Each balance comes with three hanging weights, and every one needs a smooth case around a steel filling. The filling is round bar, 30 mm across and up to 49.2 mm long; its trimming screw, an M10 set screw, faces the closed end and must be reachable from outside. The other end is shut by a glued plug, 32.2 mm across at its outer face and tapering to 31.9 mm over its 9.5 mm depth, which carries the hanging tab and must clear the filling. The finished weight, up to 296 g, lies in a shallow trough of 19.5 mm radius, 62.6 mm long, and hangs beside another 46 mm away, centre to centre. At three a balance, 30,000 are needed a year.

I mould the case in black ABS, which is smooth, needs no paint and covers the cut steel. One shell serves long and short fillings, so 30,000 a year come from one mould.

It's 62 mm long and 37 mm across at the mouth, which fits the trough and leaves 9 mm between two hanging weights. Half a degree of draft lets it leave the mould. The bore is 30.3 mm at the floor, so the bar slides in with 0.15 mm of glue gap.

A ledge at 52.5 mm, 0.45 mm wide, stops the plug flush with the mouth. The floor is 2.3 mm thick, so the longest filling ends 1 mm below the ledge and can't hold the plug up. The wall is 2.3 mm at the mouth and about 2.8 mm below the ledge.

A 10.5 mm hole, drilled in the closed end, opens on to the M10 screw. It also removes the mark of the sprue.

The part in OpenSCAD (millimetres):

```openscad
// Weight shell.

$fn = 96;

WEIGHT_D = 37;
WEIGHT_L = 62;
WEIGHT_WALL = 2.3;
WEIGHT_DRAFT = 0.5;
LEDGE_Z = 52.5;
LEDGE_W = 0.45;
PLUG_HOLE = 10.5;
SHELL_EDGE = 1.5;

eps = 0.01;

// A solid of revolution about z through [radius, z] or [radius, z, corner radius].
module turned(profile) {
    rotate_extrude()
        polygon(outline(profile));
}

// The points of a face through [x, y] or [x, y, corner radius].
function outline(points) =
    let (n = len(points))
    [for (i = [0 : n - 1])
        let (p = points[i])
        each len(p) > 2
            ? rounded(xy(points[(i + n - 1) % n]), xy(p), xy(points[(i + 1) % n]), p[2])
            : [p]];

function xy(p) = [p[0], p[1]];

function unit(v) = v / norm(v);

// The arc of radius r that rounds corner p between its neighbours a and b.
function rounded(a, p, b, r) =
    let (
        u = unit(a - p),
        v = unit(b - p),
        half = acos(u * v) / 2,
        centre = p + unit(u + v) * r / sin(half),
        start = p + u * r / tan(half) - centre,
        from = atan2(start[1], start[0]),
        sweep = (cross(u, v) < 0 ? 1 : -1) * (180 - 2 * half),
        steps = ceil(abs(sweep) * $fn / 360)
    )
    [for (k = [0 : steps])
        let (angle = from + sweep * k / steps)
        centre + r * [cos(angle), sin(angle)]];

SHELL_BORE = WEIGHT_D / 2 - WEIGHT_WALL;

// The cap seats on the ledge, clear of the filling.
module shell_moulding() {
    r = WEIGHT_D / 2;
    lean = tan(WEIGHT_DRAFT);
    seat = SHELL_BORE - 2 * lean * (WEIGHT_L - LEDGE_Z);
    floor_r = seat - LEDGE_W - lean * (LEDGE_Z - WEIGHT_WALL);
    turned([
        [0, 0],
        [r - lean * WEIGHT_L, 0, 3],
        [r, WEIGHT_L, SHELL_EDGE],
        [SHELL_BORE, WEIGHT_L],
        [seat, LEDGE_Z],
        [seat - LEDGE_W, LEDGE_Z],
        [floor_r, WEIGHT_WALL, 0.15],
        [0, WEIGHT_WALL],
    ]);
}

module plug_hole() {
    translate([0, 0, -eps])
        cylinder(d = PLUG_HOLE, h = WEIGHT_WALL + 1 + eps);
}

difference() {
    shell_moulding();
    plug_hole();
}
```
